- Three of these stand on a moving yoke. Each holds a silicone suction cup under a wafer and leads vacuum to it, 41 to 80 kPa below atmosphere.
- Datum: the yoke's top face on the pin's axis, z up.
- Yoke: M4 thread from z 0 to -6.5, where it opens into a vacuum duct that must stay clear.
- Cup: its Ø4.8 foot rests at z 12.5, alike on all three, so that the wafer lies level. It snaps on by a socket 2 mm deep, Ø2.4 for the first 1 mm and Ø3.1 behind that. Its own bore is Ø1.2.
- Load: a third of a 1.3 N wafer, 0.43 N.
- The pin rises and shifts in a slot of the cover, which leaves it Ø7.4 from z 4.5 to 15.5.
- Fitted by hand with a spanner; joints must be airtight.
- Clean air, 15 to 35 °C.
- Needed: 450 a year.

With 0.43 N on it, the pin's size follows from its air way and its two joints. It is turned from 303 stainless.

The Ø5 stem gives the cup's Ø4.8 foot a full seat. The 12.5 mm from shoulder to that seat sets the wafer's height, so the pin is screwed down hard on its shoulder. A Ø3 neck under the shoulder clears the end of the thread and lets it seat flat. Sealant locks the thread and makes it tight.

The stud is 6.2 mm long and ends 0.3 mm short of the duct.

A Ø1.8 bore runs up 15 mm from below. The rest is Ø1.2, because the barb's neck is only Ø2.4: the finer bore leaves a wall of 0.6 mm there, and Ø1.8 would leave 0.3 mm. The barb widens to Ø3.1 to hold the cup.

Two flats, 4 mm across, take the spanner.

The model, in CadQuery:

```python
"""Pin. Screwed down to its shoulder, with a sealant that locks the thread and makes it tight."""

import cadquery as cq

POINT = 0.19  # length of a 140 degree drill point, for each mm of diameter
CUP_TOP = 143.5
CUP_H = 4
STEM_D = 5
STEM_SCREW, STEM_THREAD, STEM_CHAMFER = 4, 6.2, 0.45
STEM_NECK_D, STEM_NECK_L = 3, 1.3
STEM_FLATS, STEM_FLAT_ZS = 4, (2, 6)
STEM_BORE, STEM_BORE_L, TIP_BORE = 1.8, 15, 1.2
NIPPLE = [(1.2, 0), (1.2, 1), (1.55, 1), (1.55, 1.3), (1.15, 2), (TIP_BORE / 2, 2)]  # the barb that holds a cup
YOKE_Z = 118.5
YOKE_T = 8.5
YOKE_TOP = YOKE_Z + YOKE_T

top, r, screw, neck = CUP_TOP - CUP_H - YOKE_TOP, STEM_D / 2, STEM_SCREW / 2, STEM_NECK_D / 2
bore_end = STEM_BORE_L - STEM_THREAD

part = (
    cq.Workplane("XZ")
    .polyline([
        (STEM_BORE / 2, -STEM_THREAD),
        (screw - STEM_CHAMFER, -STEM_THREAD),
        (screw, STEM_CHAMFER - STEM_THREAD),
        (screw, -STEM_NECK_L),
        (neck, -STEM_NECK_L),
        (neck, 0),
        (r, 0),
        (r, top),
        *[(across, top + z) for across, z in NIPPLE],
        # the drill point runs into the tip bore
        (TIP_BORE / 2, bore_end + POINT * (STEM_BORE - TIP_BORE)),
        (STEM_BORE / 2, bore_end),
    ])
    .close()
    .revolve(360, (0, 0, 0), (0, 1, 0))
)

# spanner flats
flats = (
    cq.Workplane("XY", origin=(0, 0, STEM_FLAT_ZS[0]))
    .pushPoints([(0, -(STEM_FLATS + r) / 2), (0, (STEM_FLATS + r) / 2)])
    .rect(2 * STEM_D, r)
    .extrude(STEM_FLAT_ZS[1] - STEM_FLAT_ZS[0])
)

result = part.cut(flats)
```
